In the slewing drive of a machine tending arm, a motor pinion with 24 teeth of module 2 must turn the hollow input of a reducer 3.33 times slower, at a centre distance of 104 mm. The input ends in a 112 mm flange with six M6 threads on a 96 mm circle and a 75.96 mm spigot, 8 mm high; measured up from that flange, the pinion's teeth lie from 0 to 20 mm, and the greased room round the axis is 176 mm across and 25 mm high. The driven side sees 27 N m continuously and 78 N m at peak, reversing, at up to 1,200 rpm. Yearly need: 200.

Ratio and centre distance fix 80 teeth of module 2, with a tip diameter of 164 mm that clears the room by 6 mm all round. The peak tooth force is 78 / 0.08 = 975 N. On an 18 mm face with a form factor of 0.42 that is about 65 MPa at the root, so bending is easy. Wear over years of reversing decides for 16MnCr5, hobbed and case-hardened.

The teeth are straight, so they put no thrust on the reducer's input. Each is 0.1 mm thin, which leaves running play.

The 76 mm bore centres the gear on the spigot and is ground after hardening, so that teeth and axis agree. Six counterbores, 7 mm deep, sink the M6 heads below the face, with 7 mm of free height above. Between the counterbores and the bore 4.5 mm of metal remain, and 11 mm under the heads.

The model, in CadQuery:

```python
"""Centre gear. Its axis is z, pointing up; the face that lies on the input's flange is at z = 320."""

import math
import cadquery as cq

CLEAR, SINK = 6.6, 11  # M6, ISO 273 and ISO 4762
LEAD = 0.5
PRESSURE, BACKLASH = math.radians(20), 0.05  # spur teeth; each is thinner by this share of its module
MODULE, TEETH, Z0, Z1 = 2, 80, 320, 338
CENTRE_GEAR_BORE = 76


def tooth_outline(module, count, z):
    """Involute teeth of 20 degrees, one of them on +x; the blank gives their tips."""
    pitch = module * count / 2
    base, tip, root = pitch * math.cos(PRESSURE), pitch + 1.1 * module, pitch - 1.25 * module
    unwound = lambda r: math.tan(math.acos(base / r)) - math.acos(base / r)
    half = lambda r: math.degrees((math.pi - 2 * BACKLASH) / 2 / count + unwound(pitch) - unwound(r))
    point = lambda r, angle: (r * math.cos(math.radians(angle)), r * math.sin(math.radians(angle)))
    radii = [root + (tip - root) * k / 4 for k in range(5)]
    step = 360 / count

    outline = cq.Workplane("XY", origin=(0, 0, z)).moveTo(*point(root, -half(root)))
    for middle in (step * k for k in range(count)):
        outline = (
            outline
            .spline([point(r, middle - half(r)) for r in radii[1:]], includeCurrent=True)
            .threePointArc(point(tip, middle), point(tip, middle + half(tip)))
            .spline([point(r, middle + half(r)) for r in radii[-2::-1]], includeCurrent=True)
            .threePointArc(point(root, middle + step / 2), point(root, middle + step - half(root)))
        )
    return outline.close()


outside, bore = MODULE * (TEETH + 2) / 2, CENTRE_GEAR_BORE / 2

blank = (
    cq.Workplane("XZ")
    .polyline([
        (outside - LEAD, Z0), (outside, Z0 + LEAD),
        (outside, Z1 - LEAD), (outside - LEAD, Z1),
        (bore + LEAD, Z1), (bore, Z1 - LEAD),
        (bore, Z0 + LEAD), (bore + LEAD, Z0),
    ])
    .close()
    .revolve(360, (0, 0, 0), (0, 1, 0))
    .faces(">Z").workplane(origin=(0, 0, Z1))
    .polarArray(96 / 2, 0, 360, 6)
    .cboreHole(CLEAR, SINK, 7)
)

teeth = tooth_outline(MODULE, TEETH, Z0 - 1).extrude(Z1 - Z0 + 2)

result = blank.intersect(teeth)
```
